A pipetting head has a casing that is pushed on from the left, so its right side is open. This part closes it.

- Datum: centre of the tool flange; x right, z up; mm.
- Casing outline (y, z): (51,-2), (-83,-2), (-109,-59), (-101,-195), (-22,-195). Its wall is 3 thick and ends at x 35.
- Its top is open over y ±42, down to z -8, also through the right rim. A fixed block there reaches x 31.
- Its floor has a slot 20.2 wide about y -66, open to the right. A Ø19 sleeve slides through it at x 0.
- Fixing: a metal plate with its face at x 29 and M3 threads, 4 deep, at y -49 and -81, each at z -135 and -166.
- Nothing may stand out past x 35. The head is wiped with ethanol.
- 50 a year.

The cover has to fill three openings at once: the side, the right end of the top and the slot in the floor. It is one piece, printed in PA12 powder, since 50 a year would not pay for a mould.

Its 3 mm side wall lies inside the casing's rim, flush at x 35, with 0.3 play all round. A strip at the top fills the gap in the rim over y ±41.7 and stays 1 mm off the fixed block.

A tongue 19.6 wide and 4 thick runs inward along the floor and closes the slot. Its end is hollowed to Ø20.2, which leaves 0.6 round the sliding sleeve.

Four Ø18 bosses reach in 6 mm to the metal plate, so the screws clamp solid material and do not bend the wall. Recesses of Ø14, 3.5 deep, sink the heads. The 2.5 floor lets an M3x6 screw enter the plate by 3.5.

CAD program (OpenSCAD, mm):

```openscad
// Head cover. The casing's right side, with a tongue that closes the nozzle's slot

$fn = 96;
eps = 0.01;

HEAD_W = 70;
HEAD_WALL = 3;
HEAD_TOP = -2;
HEAD_BOTTOM = -195;
HEAD_MOUTH = 42;
HEAD_SIDE = [[51, HEAD_TOP], [-83, HEAD_TOP], [-109, -59], [-101, HEAD_BOTTOM], [-22, HEAD_BOTTOM]];
HEAD_SCREWS = [for (y = [-49, -81], z = [-135, -166]) [y, z]];
HEAD_RECESS_D = 14;
HEAD_RECESS_H = 3.5;
NOZZLE_Y = -66;
SPINE_GAP = 50;
SPINE_T = 4;
SLEEVE_COLLAR = 19;
CLEAR_M3 = 3.4;

HEAD_SLOT = SLEEVE_COLLAR + 1.2;

play = 0.3;
inner = HEAD_W / 2 - HEAD_WALL;
boss_depth = HEAD_W / 2 - SPINE_GAP / 2 - SPINE_T;

// A box between three pairs of limits.
module block(x, y, z) {
    translate([x[0], y[0], z[0]])
        cube([x[1] - x[0], y[1] - y[0], z[1] - z[0]]);
}

module head_outline(inset = 0) {
    offset(delta = -inset)
        polygon(HEAD_SIDE);
}

// On the casing's outer face, with z pointing outwards.
module at_screws() {
    for (p = HEAD_SCREWS)
        translate([HEAD_W / 2, p[0], p[1]])
            rotate([0, 90, 0])
                children();
}

module casing_bosses() {
    at_screws()
        translate([0, 0, -boss_depth])
            cylinder(d = HEAD_RECESS_D + 4, h = boss_depth);
}

module screw_holes() {
    at_screws() {
        translate([0, 0, -HEAD_RECESS_H])
            cylinder(d = HEAD_RECESS_D, h = HEAD_RECESS_H + eps);
        translate([0, 0, -boss_depth - eps])
            cylinder(d = CLEAR_M3 + 0.2, h = boss_depth + 2 * eps);
    }
}

difference() {
    union() {
        translate([inner, 0, 0])
            rotate([90, 0, 90])
                linear_extrude(HEAD_WALL)
                    head_outline(HEAD_WALL + play);
        block([inner, HEAD_W / 2],
              [play - HEAD_MOUTH, HEAD_MOUTH - play],
              [HEAD_TOP - 2 * HEAD_WALL, HEAD_TOP]);
        block([4, HEAD_W / 2],
              [NOZZLE_Y - HEAD_SLOT / 2 + play, NOZZLE_Y + HEAD_SLOT / 2 - play],
              [HEAD_BOTTOM, HEAD_BOTTOM + HEAD_WALL + 1]);
        casing_bosses();
    }
    translate([0, NOZZLE_Y, HEAD_BOTTOM - eps])
        cylinder(d = HEAD_SLOT, h = 2 * HEAD_WALL + eps);
    screw_holes();
}
```
